The position encoders of a robot arm need a backup battery, and service staff change its cells from outside. This part closes an opening in the arm's cast base and carries the battery holder on its inner side.

- Datum: the centre of the opening, which is 164 wide and 104 high.
- The flat face round it has four M8 threads at 196 by 132. It is 230 wide and reaches 86 above the datum and 100 below it.
- The battery holder is 160 by 98, with four M3 holes at 120 by 88. With cells and lid it weighs 0.7 kg. It must come out together with this part.
- The joint is sealed with liquid gasket, for IP54.
- 500 a year.

The load is under a kilogram, so a flat plate is enough. Sheet steel DC01, 3 mm thick, is laser-cut with all its holes and painted.

It measures 224 by 160. That overlaps the opening by 30 mm at the sides and 28 mm above and below, which gives the liquid gasket a wide band. The four 9 mm holes for the M8 screws lie 14 mm from the edges both ways.

Four smaller holes, 4.2 mm, sit at the holder's 120 by 88 pattern. They take press-in M3 standoffs, so the holder is screwed on from inside and the whole battery comes out with the cover. The standoffs must be blind ones, closed at the outer face: a thread that runs right through would let water in behind the gasket. The corners are rounded to 6 mm.

The model, in build123d:

```python
"""Battery cover."""

import math
from typing import NamedTuple
from build123d import *

PITCH = {3: 0.5, 4: 0.7, 5: 0.8, 6: 1, 8: 1.25, 10: 1.5, 12: 1.75, 14: 2, 16: 2, 20: 2.5}
CLEAR = {3: 3.4, 4: 4.5, 5: 5.5, 6: 6.6, 8: 9, 10: 11, 12: 13.5, 14: 15.5, 16: 17.5, 20: 22}  # ISO 273
BASE_SIDE = 284
COVER_THICK = 3
X, Y, Z = Vector(1, 0, 0), Vector(0, 1, 0), Vector(0, 0, 1)
SIDES = (-1, 1)


def on(at, way):
    """The plane through a point that looks one way; its x is toward X, or Y if it looks along X."""
    toward = Y if abs(way.X) > 0.9 else X
    return Plane(origin=at, x_dir=toward - way * toward.dot(way), z_dir=way)


def grid(wide, high):
    return [(i * wide / 2, j * high / 2) for i in SIDES for j in SIDES]


def outline(*corners):
    """A face through corners (x, y) or (x, y, radius)."""
    points, edges, ends = [Vector(c[0], c[1]) for c in corners], [], []
    for k, (corner, p) in enumerate(zip(corners, points)):
        a, b = (points[k - 1] - p).normalized(), (points[(k + 1) % len(points)] - p).normalized()
        if len(corner) < 3:
            ends.append((p, None, p))
            continue
        half = math.acos(a.dot(b)) / 2
        back = corner[2] / math.tan(half)
        ends.append((p + a * back, p + (a + b).normalized() * corner[2] * (1 / math.sin(half) - 1), p + b * back))
    for (start, middle, end), following in zip(ends, ends[1:] + ends[:1]):
        if middle is not None:
            edges.append(Edge.make_three_point_arc(start, middle, end))
        if (following[0] - end).length > 1e-6:
            edges.append(Edge.make_line(end, following[0]))
    return Face(Wire(edges))


def oblong(x0, x1, y0, y1, r):
    return outline((x0, y0, r), (x1, y0, r), (x1, y1, r), (x0, y1, r))


def prism(face, plane, long):
    return Solid.extrude(plane * face, plane.z_dir * long)


def spun(*corners, at=(0, 0, 0), way=Z):
    """A solid of revolution from corners (radius, height) or (radius, height, fillet)."""
    return Solid.revolve(on(at, way).location * (Plane.XZ * outline(*corners)), 360, Axis(at, way))


class Seat(NamedTuple):
    """A round face or bore: its floor's centre, the way it opens, its diameter and depth, and what is left in its middle."""
    at: tuple
    way: Vector
    d: float
    deep: float
    middle: float = 0
    lead_in: float = 0

    def solids(self):
        r, c = self.d / 2, self.lead_in
        mouth = [(r, self.deep - c), (r + c + 1, self.deep + 1)] if c else [(r, self.deep)]
        return [spun((self.middle / 2, 0), (r, 0), *mouth, (self.middle / 2, mouth[-1][1]), at=self.at, way=self.way)]


class Pad(NamedTuple):
    """A milled face or pocket with round corners."""
    at: tuple
    way: Vector
    wide: float
    high: float
    deep: float
    corner: float = 11

    def solids(self):
        return [prism(oblong(-self.wide / 2, self.wide / 2, -self.high / 2, self.high / 2, self.corner), on(self.at, self.way), self.deep)]


class Holes(NamedTuple):
    """Drilled, tapped or reamed holes in a face; sink is the diameter and height of a counterbore or spot face above that face."""
    at: tuple
    way: Vector
    spots: list
    d: float
    deep: float
    tapped: bool = False
    sink: tuple = ()
    reamed: bool = False

    @property
    def drill(self):
        """The drill's diameter, and the depth of its full diameter."""
        return (self.d - PITCH[self.d], self.deep + 2.5 * PITCH[self.d]) if self.tapped else (self.d, self.deep)

    def places(self, lift=0):
        return [on(self.at, self.way).location * Pos(u, v, lift) for u, v in self.spots]

    def solids(self):
        d, deep = self.drill
        wall = [(0, -deep - d / 2 * math.tan(math.radians(31 if self.reamed else 20))), (d / 2, -deep)]
        wall += [(d / 2, -self.deep), (self.d / 2, -self.deep)] if self.tapped else []
        wall += [(self.d / 2, 0), (self.sink[0] / 2, 0), (self.sink[0] / 2, self.sink[1])] if self.sink else [(self.d / 2, 1)]
        hole = spun(*wall, (0, wall[-1][1]))
        return [place * hole for place in self.places()]


def tapped(at, way, spots, d, deep, sink=()):
    return Holes(at, way, spots, d, deep, True, sink)


def machine(features):
    """Cuts faces and bores, then holes."""
    for kinds in ((Seat, Pad), Holes):
        if solids := [solid for f in features if isinstance(f, kinds) for solid in f.solids()]:
            add(solids, mode=Mode.SUBTRACT, clean=False)


SIDE_COVER_UP = 100
SIDE_COVER_SCREWS = [tapped((0, s * BASE_SIDE, SIDE_COVER_UP), Y * s, grid(196, 132), 8, 14) for s in SIDES]


def plate(face, thick, holes=(), windows=(), features=()):
    """A flat piece on z = 0; holes are (diameter, spots)."""
    with BuildPart() as piece:
        with BuildSketch():
            add(face)
            for d, spots in holes:
                with Locations(*spots):
                    Circle(d / 2, mode=Mode.SUBTRACT)
            for window in windows:
                add(window, mode=Mode.SUBTRACT)
        extrude(amount=thick)
        machine(features)
    return piece.part


STANDOFF = (4.2, 10)
CELL_BOX_SPOTS = grid(120, 88)


def side_cover(*holes):
    return plate(oblong(-112, 112, -80, 80, 6), COVER_THICK, [(CLEAR[8], SIDE_COVER_SCREWS[0].spots), *holes])


result = side_cover((STANDOFF[0], CELL_BOX_SPOTS))
```
